A wire feeder rides on the elbow of a welding robot. Design what carries it.

Datum: middle of the elbow's four M8 threads, x forward, y left, in mm.
- Threads at (±30, ±28), in two level feet that together support x = -52 to 52 and y = -40 to 40.
- The feeder's foot covers x = -380 to 65 and y = 42 to 104. Its M6 screws come from below at x = -350 and -110, y = 52 and 94.
- Insulating bushes round those screws are 8.8 across and reach 4.5 into the part.
- A cable clamp stands at (0, -67), with two M5 screws 40 apart along x.
- Load: 150 N at the middle of the feeder's screws, doubled when the arm brakes.
- Spatter. 300 a year.

The feeder hangs well behind and beside its support: the load acts 178 mm from the edge of the feet. That bending decides the plate. If only the 80 mm over the feet worked, 150 x 178 = 26.7 N m on 5 mm of steel would give 80 MPa, and 160 MPa while braking. S235 yields at 235. The 5 mm also house the bushes' 4.5 mm.

So it is one flat plate, about 515 x 232 mm and 4 kg, with no bends or ribs under the feeder. The outline holds the whole foot, carries the clamp on the other side, and has its corners rounded at 10 and 20 mm, since cables hang over them.

All eight screw holes are 9 mm: clearance for the M8 screws, and a seat for the bushes. The clamp's M5 threads are cut in the plate itself. It is laser cut, its edges are broken, and it is powder coated.

The model, in OpenSCAD:

```openscad
// Feeder shelf. The brief's datum, the middle of the four M8 screws, lies at x = 180, y = 0 here;
// z = 0 is the underside, which rests on the feet.

$fn = 96;
eps = 0.01;

SHELF_SCREWS = [60, 56, [180, 0]];
SHELF_T = 5;
FEEDER_SCREWS = [240, 42, [-50, 73]];
FEEDER_BUSH = [9, 20, 3];
MEDIA_CLAMP_AT = [SHELF_SCREWS[2][0], -67];
MEDIA_CLAMP_PITCH = 40;
MEDIA_CLAMP_THREAD = 5;
CLEAR_M8 = 9.0;

function polar(r, angle, centre = [0, 0]) = centre + r * [cos(angle), sin(angle)];

function ring(pcd, count, start = 0, centre = [0, 0]) =
    [for (k = [0 : count - 1]) polar(pcd / 2, start + k * 360 / count, centre)];

function grid(w, h, centre = [0, 0]) =
    [for (c = [[1, 1], [-1, 1], [-1, -1], [1, -1]]) centre + [c[0] * w / 2, c[1] * h / 2]];

function xy(c) = [c[0], c[1]];
function unit(v) = v / norm(v);

// The arc that rounds corner p, between its neighbours a and b, counterclockwise.
function corner_arc(a, p, b, r) =
    let (
        u = unit(p - a),
        v = unit(b - p),
        turn = acos(u * v),
        centre = p + r * (v - u) / sin(turn),
        start = atan2(u[1], u[0]) - 90,
        steps = ceil(turn * $fn / 360)
    )
    [for (k = [0 : steps]) polar(r, start + k * turn / steps, centre)];

// A convex face through counterclockwise corners [u, v, radius].
module outline(corners) {
    n = len(corners);
    polygon([
        for (i = [0 : n - 1])
            each corner_arc(xy(corners[(i + n - 1) % n]), xy(corners[i]),
                            xy(corners[(i + 1) % n]), corners[i][2])
    ]);
}

module holes(d, at) {
    for (p = at)
        translate([p[0], p[1], -eps])
            cylinder(d = d, h = SHELF_T + 2 * eps);
}

MEDIA_CLAMP_SCREWS = ring(MEDIA_CLAMP_PITCH, 2, 0, MEDIA_CLAMP_AT);

module shelf_outline() {
    outline([
        [-215, 152, 10], [-215, 10, 20], [-150, -80, 20], [244, -80, 20],
        [300, -30, 20], [300, 62, 20], [250, 108, 20]
    ]);
}

module shelf() {
    difference() {
        linear_extrude(SHELF_T) shelf_outline();
        holes(CLEAR_M8, grid(SHELF_SCREWS[0], SHELF_SCREWS[1], SHELF_SCREWS[2]));
        holes(FEEDER_BUSH[0], grid(FEEDER_SCREWS[0], FEEDER_SCREWS[1], FEEDER_SCREWS[2]));
        holes(MEDIA_CLAMP_THREAD, MEDIA_CLAMP_SCREWS);
    }
}

shelf();
```
